- Turns a small motor's drive through a right angle in a toy: 3 to 1 from the motor, then 4 to 1 into an idler.
- Heights are from the motor shaft's axis, along this gear's own axis.
- It runs on a fixed 1.5 mm steel pin, between a boss at -4.05 mm and a stop at +1.5 mm.
- Motor pinion: 8 teeth, module 0.5, 5.3 mm over the tips, lying from 4.2 to 7.2 mm from the gear's axis.
- Idler, 10 mm away: a 32-tooth wheel of module 0.5 from -1.4 to +1.0 mm, tip radius 8.35 mm, and below it, down to -4.9 mm, a pinion 5.3 mm across.
- The motor runs at 7,100 rpm and stalls at 1.2 mN·m whenever a child holds the wheel.
- Quiet; greased once, for life.
- Three per toy, 300,000 a year.

Two sets of teeth on one axis, at 2,400 rpm on a steel pin, suggest a single acetal moulding: it slides well, and the two sets cannot slip on each other.

The disc is 14 mm across. With the idler's pinion reaching to 7.35 mm from the axis, that leaves 0.35 mm. Twenty-four face teeth stand on its rim, from 5.8 to 6.95 mm out, within the motor pinion's length. Their tips end at -1.65 mm, 0.25 mm under the idler's wheel, which sweeps over them.

The upper part is an 8-tooth pinion, from -2.8 to +1.3 mm, so it covers the idler's full 2.4 mm face. At stall it carries 1.2 × 3 × 0.85 / 2 = 1.5 N, or about 5 MPa at the tooth's root, which acetal bears easily.

The bore is 1.6 mm. Only 0.05 mm of play lies under the disc, since sinking further would make the face teeth mesh too shallow.

The model, in build123d:

```python
"""Crown gear. Its face teeth meet the motor's pinion; its own pinion drives the idler."""

import math
from functools import cache
from build123d import *

def sin(degrees):
    return math.sin(math.radians(degrees))


def cos(degrees):
    return math.cos(math.radians(degrees))


def tan(degrees):
    return math.tan(math.radians(degrees))


def polar(start, length, degrees):
    return start[0] + length * cos(degrees), start[1] + length * sin(degrees)


DRAFT = 0.75
MODULE = 0.5
PINION = 8
CROWN = 24
SHIFT = 0.3
BACKLASH = 0.1
PIN_D = 1.5
CROWN_TIP = -1.65
CROWN_Z = (-4, -2.8, 1.3)
CROWN_RING = (5.8, 7)


def peg(place, root, tip, d, draft=DRAFT):
    """A boss, pin or hole along z that is d across at its tip and widens to its root."""
    height, base = abs(tip - root), Plane((*place, root), z_dir=(0, 0, tip - root))
    return Solid.make_cone(d / 2 + height * tan(draft), d / 2, height, base) if draft else Solid.make_cylinder(d / 2, height, base)


def bore(place, z0, z1, d):
    return peg(place, z0, z1, d, 0)


def gear_outline(teeth):
    """Involute teeth of full depth, the first on +x; pinions are shifted out and undercut, and wheels are shifted in and have the backlash."""
    shift, thinned, undercut = (SHIFT, 0, 1.5) if teeth == PINION else (-SHIFT, BACKLASH, 0)
    pitch = MODULE * teeth / 2
    base, tip, root = pitch * cos(20), pitch + MODULE * (1 + shift), pitch - MODULE * (1.25 - shift)
    start = max(base + 0.01, root + 0.1)

    def half_angle(r):
        pressure = math.acos(base / max(r, base))
        thickness = MODULE * (math.pi / 2 + 2 * shift * tan(20)) - thinned
        return math.degrees(thickness / (2 * pitch) + tan(20) - math.radians(20) - math.tan(pressure) + pressure)

    foot = half_angle(root) - undercut
    with BuildSketch() as outline:
        with BuildLine():
            for k in range(teeth):
                way = 360 * k / teeth
                radii = (start if undercut else root, (start + tip) / 2, tip)
                up, down = ([polar((0, 0), r, way + s * half_angle(r)) for r in radii] for s in (-1, 1))
                ThreePointArc(*up)
                Line(up[2], down[2])
                ThreePointArc(*down)
                gap = [polar((0, 0), root, way + foot), polar((0, 0), root, way + 360 / teeth - foot)]
                Polyline(*([down[0], *gap, polar((0, 0), start, way + 360 / teeth - half_angle(start))] if undercut else gap))
        make_face()
    return outline.face()


@cache
def toothed(teeth, z0, z1):
    return Solid.extrude(Pos(0, 0, z0) * gear_outline(teeth), (0, 0, z1 - z0))


back, root, top = CROWN_Z
with BuildPart() as tooth:
    with BuildSketch(Plane.YZ.offset(CROWN_RING[0])):
        Polygon((-0.55, root - 0.1), (0.55, root - 0.1), (0.13, CROWN_TIP), (-0.13, CROWN_TIP), align=None)
    extrude(amount=CROWN_RING[1] - CROWN_RING[0] - 0.05)
with BuildPart() as gear:
    add([bore((0, 0), back, root, 2 * CROWN_RING[1]), toothed(PINION, root, top)])
    with PolarLocations(0, CROWN):
        add(tooth.part)
    add(bore((0, 0), back, top, PIN_D + 0.1), mode=Mode.SUBTRACT)

result = gear.part
```
